A tail boom on our unmanned aircraft is a carbon tube, 48 mm in diameter, inside a thin plastic fairing. The fairing needs support part way along, and that is your part. There is one at this place in each of the two booms, so 80 a year.

Measure from the tube's axis, at a station 480 mm behind the boom's front. The fairing is round there, 39.9 mm in radius inside, and narrows by 1.3 mm per 100 mm toward the rear. It comes in a left and a right half, and the seams run along top and bottom. Behind each seam lies a tape 0.4 mm thick, reaching 20° to each side.

The part slides on along the tube before the fairing closes over it. It must keep the fairing round when someone grips the boom, say 100 N. Moisture inside must be able to run past. Cables stay inside the tube.

All this part does is hold a thin skin at a fixed distance from a tube, so a light ring is enough. I cut it from 4 mm birch plywood with a laser; it bonds to both the tube and the fairing.

The bore is 48.1 mm, which slides on with room for glue. The outer radius is 39.7 mm. It is set by the ring's rear face, where the tapering fairing is narrowest, less 0.1 mm for the bond.

At top and bottom the ring is cut flat, 72 mm across the flats. The flats pass under the tapes with almost 1 mm to spare at the tapes' edges, and leave a gap along each seam where moisture can run past. The rest of the rim, about 130° on each side, is bonded to the skin. Even at the flats the ring is 12 mm wide, ample for a hand's grip.

The part in FreeCAD (millimetres):

```python
"""Boom former 1."""

import math
import FreeCAD as App
import Part
from FreeCAD import Vector

BOND = 0.1
BOOM_ROWS = ((75, 38), (470, 40), (1585, 26), (1863, 22.5))
TUBE_D = 48
FORMER_X = (480, 1050)
FORMER_T = 4
BOOM_TAPE_ANGLE = 20


def boom_radius(x):
    k = min(max(sum(row[0] <= x for row in BOOM_ROWS) - 1, 0), len(BOOM_ROWS) - 2)
    (x0, r0), (x1, r1) = BOOM_ROWS[k : k + 2]
    return r0 + (r1 - r0) * (x - x0) / (x1 - x0)


number = 0

radius = round(boom_radius(FORMER_X[number] + FORMER_T) - BOND, 1)
flat = round(radius * math.cos(math.radians(BOOM_TAPE_ANGLE)) - 1)
axis = Vector(1, 0, 0)

former = Part.makeCylinder(radius, FORMER_T, Vector(0, 0, 0), axis)
former = former.common(Part.makeBox(FORMER_T, 2 * radius + 2, 2 * flat, Vector(0, -radius - 1, -flat)))  # flats under the tapes
former = former.cut(Part.makeCylinder((TUBE_D + BOND) / 2, FORMER_T + 2, Vector(-1, 0, 0), axis))

result = former
Part.show(result)
```
